The walls of this flat-packed bird cage join at the corners without tools. This part runs level across the front or back wall, carries its upright bars and connects it to both side walls. Measured from the wall's middle, the corner posts are 3 mm wires at ±229.5 mm, with 2 mm bars at 17 mm pitch between them; in the front wall, two of these bars are 3 mm. Each side wall offers a level wire loop centred at ±236 mm, in the rail's own vertical plane. Its opening is 4 x 5 mm, its wire is 3 mm thick, and it lies 5 mm below the rail's centre, or 8 mm at one of the heights. The wall is lowered into the loops, and a roof fitted later stops it from lifting. The joint only locates the walls sideways. Everything is painted, and 80,000 are needed a year.

The rail already has to cross the whole wall, so I let its own ends make the joint: both are bent straight down at ±236 mm, into the loops. It is one piece of 3 mm mild steel wire, formed on a CNC bender, resistance welded across the posts and bars, and powder coated with the wall.

A 3 mm wire in a 4 mm opening leaves 0.5 mm a side, enough for paint and some scatter between panels. The ends reach 16 mm below the rail's centre. Where the loop is 5 mm down, its underside is at 6.5 mm and the hook stands 9.5 mm through. Where it is 8 mm down, 6.5 mm still stands through. The bends have a 4 mm centre-line radius, which leaves 12 mm of straight hook below them.

The part in FreeCAD (millimetres):

```python
"""Hook rail."""

import math

import FreeCAD as App
import Part
from FreeCAD import Vector

RAIL = 3
PITCH = 17
PLAY = 0.5                              # in eyes, with room for the powder coat
RAIL_BEND = 4
RAIL_EYE = RAIL + PLAY
CORNER = 13.5 * PITCH                   # corner posts from the middle
HOOK_AT = CORNER + RAIL + RAIL_EYE
HOOK_DROP = 16

inset = RAIL_BEND * (1 - math.sqrt(0.5))    # middle of a bend from its outer corner

start = Vector(-HOOK_AT, 0, -HOOK_DROP)
left_low = Vector(-HOOK_AT, 0, -RAIL_BEND)
left_mid = Vector(-HOOK_AT + inset, 0, -inset)
left_top = Vector(-HOOK_AT + RAIL_BEND, 0, 0)
right_top = Vector(HOOK_AT - RAIL_BEND, 0, 0)
right_mid = Vector(HOOK_AT - inset, 0, -inset)
right_low = Vector(HOOK_AT, 0, -RAIL_BEND)
end = Vector(HOOK_AT, 0, -HOOK_DROP)

centre_line = Part.Wire([
    Part.LineSegment(start, left_low).toShape(),
    Part.Arc(left_low, left_mid, left_top).toShape(),
    Part.LineSegment(left_top, right_top).toShape(),
    Part.Arc(right_top, right_mid, right_low).toShape(),
    Part.LineSegment(right_low, end).toShape(),
])

profile = Part.Wire([Part.makeCircle(RAIL / 2, start, Vector(0, 0, 1))])
result = centre_line.makePipeShell([profile], True, False)

Part.show(result)
```
